The pumping element of a small high-pressure oil pump. A roller on an eccentric pushes it into a barrel, and a spring brings it back. Distances are from the barrel's mouth.

- Barrel: 5 mm bore, 18.8 mm deep, with a seal just inside the mouth.
- Roller: 24 mm diameter, 10 mm wide, axis square to the bore. Its face is 15 mm outside the mouth at rest and 11 mm at full stroke, and it shifts 2 mm to either side on the way.
- Spring: 7.6 mm outside, 5.8 mm inside, between the mouth and this part; it needs 9 mm at its shortest.
- The passage outside the barrel is 8 mm wide.
- Oil at 620 bar, 1,700 strokes a minute.
- As little dead volume as possible, so that the pump primes itself.
- 2,000 a year.

Oil pushes back with 19.6 mm² x 62 = 1.2 kN at every stroke, and the same surface slides through a seal. That calls for bearing steel, 100Cr6, turned, hardened to 60 HRC and ground.

The shank is 4.98 mm, 0.02 mm under the bore. With 29.4 mm overall, its end stops 0.4 mm short of the barrel's floor at full stroke, which keeps the dead volume small.

The head does two things. It holds the spring, and it gives the roller a flat to run on while the contact moves 2 mm off centre. Its face is 7.4 mm across, so at that point 6.2 mm of contact line is left, at about 770 MPa, which hardened steel bears. Its 7.8 mm rim covers the spring and still passes the 8 mm way. It is 2 mm thick, which is all that remains between roller and mouth once the spring has its 9 mm.

The far end is tapered to enter the seal without cutting it.

CAD program (OpenSCAD, mm):

```openscad
// Plunger. z = 0 is the face that the roller runs on, not the barrel's mouth; z points into the barrel.

$fn = 96;

plunger_d = 5;
plunger_l = 29.4;
// [diameter, z]
plunger = [
    [7.4, 0],
    [7.8, 0.2],
    [7.8, 2],
    [plunger_d - 0.02, 2],
    [plunger_d - 0.02, plunger_l - 1],
    [4.4, plunger_l]
];

rotate_extrude()
    polygon([
        [0, 0],
        for (p = plunger) [p[0] / 2, p[1]],
        [0, plunger_l]
    ]);
```
